- Job: holds the charging contact panel at the tail of a floor sweeper, so that docking pushes go into the frame.
- Datum: on the rear face of a vertical 4 mm steel frame plate, on the machine's centreline.
- Panel: two M4 screws come in from behind, at 7 mm above and 7 mm below the datum. The panel's bosses bear on a flat face 75 mm behind the plate.
- Cable: a grommet, 18 mm across on this side, sits in the plate 30 mm left of the datum and 6 mm up. Its 5 mm cable must reach the panel freely.
- Room: the plate ends 21 mm above the datum; a cable terminal starts 25 mm below it.
- Load: 170 N forward, the drive's push against the dock. It lands on the panel's two charging contacts, 30 mm and 79 mm below the datum.
- Indoors, dusty. 400 a year.

The panel needs a stiff face 75 mm off the plate, with a cable passing behind it. A U-shaped strap does both: laser-cut from 4 mm mild steel, bent twice and welded to the plate by the ends of its legs.

The legs stand 90 mm apart between their middles. Their inner faces are 43 mm from the centreline, so the grommet, which reaches 39, stays clear. The strap is 30 mm high, 15 either side of the datum, which fits between the plate's top edge and the terminal.

Both M4 threads are cut straight into the web. The weakest section is there: taken as a simple beam, 170 N × 90 / 4 = 3,825 N mm on 59 mm³ gives 65 MPa in bending. The push lands below the strap, so it twists the web too. At worst all of it is on the lower contact: 170 N × 79 = 13,430 N mm, half toward each leg, and 6,715 N mm on the 147 mm³ of a 30 × 4 mm strip gives 46 MPa in shear. Together that is √(65² + 3 × 46²) = 103 MPa, still well under the steel's 235. Powder coating follows welding.

The model, in CadQuery:

```python
"""Tail bracket. X is forward, y left, z up; the brief's datum is at (-201, 0, 345)."""

import cadquery as cq

TAIL_X = -201
TAIL_T = 4
HAT_X = -276

BLOCK_SCREW_Z = (338, 352)


def make_tail_bracket():
    half = 45
    bottom = BLOCK_SCREW_Z[0] - 8
    height = BLOCK_SCREW_Z[1] - BLOCK_SCREW_Z[0] + 16
    depth = TAIL_X - HAT_X

    inside = (
        cq.Workplane("XY", origin=(HAT_X + TAIL_T, 0, bottom))
        .box(depth - TAIL_T, 2 * half - TAIL_T, height, centered=(False, True, False))
        .edges("|Z and <X")
        .fillet(TAIL_T)
    )
    screw_holes = (
        cq.Workplane("YZ", origin=(HAT_X, 0, 0))
        .pushPoints([(0, z) for z in BLOCK_SCREW_Z])
        .circle(4 / 2)
        .extrude(TAIL_T)
    )
    return (
        cq.Workplane("XY", origin=(HAT_X, 0, bottom))
        .box(depth, 2 * half + TAIL_T, height, centered=(False, True, False))
        .edges("|Z and <X")
        .fillet(2 * TAIL_T)
        .cut(inside)
        .cut(screw_holes)
    )


result = make_tail_bracket()
```
